A chiller's fan draws 400 m³/h through the condenser, and this part must lead all of it from the fins to the fan. In mm from the bench under the middle of the cabinet's front (x right, y rearward, z up), the fins fill y 38.5 to 121.5 and z 51 to 371 between end plates at x -90 and 80, which take this part at y 150, at x -102 and 92, z 70, 200 and 330; a bulkhead at y 33.2 closes the front around an air opening, x -90 to 80 and z 53 to 369. It carries a 1.6 kg fan, 180 square with a 172 bore and holes on a 152 square, under a deck whose underside is at z 274.8; the deck's front edge at x -60 and 50, z 286; a power board at z 382.8, held at x -80, -35 and 70, y 61 and 139; and two cable bundles at x -99, z 361 and x 45, z 335; 1,500 a year.

Air takes the easy way, so the gaps above and below the fins must be narrow. The shroud is a rear wall with a roof and a floor folded forward 116 mm, past the whole depth of the fins. Both run 1.8 mm from the fins and stop 2 mm short of the bulkhead. They are 169 mm wide, 0.5 mm clear of each end plate.

The fan's opening is 172 mm, equal to its bore. It is centred across the condenser but at z 180, 31 mm below the fins' middle: the fan's top is then at z 270, just under the deck. The 28.5 mm between fins and wall lets air from the upper fins reach it.

I punch and fold it from 1.2 mm galvanised steel, left bare because it is out of sight. Six pressed-in nuts take the fan and the deck, whose screws are driven from behind. The roof holds the power board on six pressed-in standoffs, and paired holes take the cable ties.

The part in CadQuery (millimetres):

```python
"""Fan shroud."""

import cadquery as cq

BOTH = (-1, 1)
T = 1.2  # sheet; each inside bend radius is one thickness
CLEAR_M4 = 4.5
NUT_HOLE = 5.4
BULKHEAD_Y = 32
ROOM_Y0 = BULKHEAD_Y + T
FIN_PITCH = 2
FINS = 85
COIL_X = -5
COIL_W = FINS * FIN_PITCH
SHROUD_Y, SHROUD_Z0, SHROUD_Z1, SHROUD_W = 150, 48, 374, COIL_W + 38
FAN = cq.Vector(COIL_X, SHROUD_Y + T, 180)
FAN_BORE = 172
FAN_HOLES = 152
DECK_Z = 276
POWER_AT = (COIL_X, 100)
POWER_HOLES = [(x, s * 39) for s in BOTH for x in (-75, -30, 75)]
SHROUD_TIES = [(-99, 361), (45, 335)]
TIE_BAR = 9  # a cable tie goes round the bar between two holes

COIL_SCREW_X = [COIL_X + s * (COIL_W / 2 + 12) for s in BOTH]
COIL_REAR = [(x, z) for z in (70, 200, 330) for x in COIL_SCREW_X]
DECK_FRONT = [(x, DECK_Z + 10) for x in (-60, 50)]
FAN_SCREWS = [(FAN.x + i * FAN_HOLES / 2, FAN.z + j * FAN_HOLES / 2) for i in BOTH for j in BOTH]
TIE_HOLES = [(x + s * TIE_BAR / 2, z) for x, z in SHROUD_TIES for s in BOTH]

height = SHROUD_Z1 - SHROUD_Z0
middle = (SHROUD_Z0 + SHROUD_Z1) / 2
flange, length = FAN.y - ROOM_Y0 - 2, COIL_W - 1

# The sheet, with a flange folded forward at the top and the bottom
inside = (
    cq.Workplane("XZ", origin=(COIL_X, SHROUD_Y, middle))
    .rect(SHROUD_W, height - 2 * T)
    .extrude(flange)
    .edges("|X and >Y")
    .fillet(T)
)
plate = (
    cq.Workplane("XZ", origin=(COIL_X, FAN.y, middle))
    .rect(SHROUD_W, height - 4 * T)
    .extrude(T)
)
shroud = (
    cq.Workplane("XZ", origin=(COIL_X, FAN.y, middle))
    .rect(length, height)
    .extrude(flange)
    .edges("|X and >Y")
    .fillet(2 * T)
    .cut(inside)
    .union(plate)
)

# Fan bore, screw and cable tie holes, clinch nuts
rear = cq.Workplane("XZ", origin=(0, FAN.y, 0))
shroud = (
    shroud.copyWorkplane(rear)
    .pushPoints([(FAN.x, FAN.z)])
    .circle(FAN_BORE / 2)
    .cutBlind(2 * T)
    .copyWorkplane(rear)
    .pushPoints(COIL_REAR + TIE_HOLES)
    .circle(CLEAR_M4 / 2)
    .cutBlind(2 * T)
    .copyWorkplane(rear)
    .pushPoints(FAN_SCREWS + DECK_FRONT)
    .circle(NUT_HOLE / 2)
    .cutBlind(2 * T)
)

# Power supply posts, in the top flange
shroud = (
    shroud.copyWorkplane(cq.Workplane("XY", origin=(*POWER_AT, SHROUD_Z1)))
    .pushPoints(POWER_HOLES)
    .circle(4.2 / 2)
    .cutBlind(-2 * T)
)

result = shroud
```
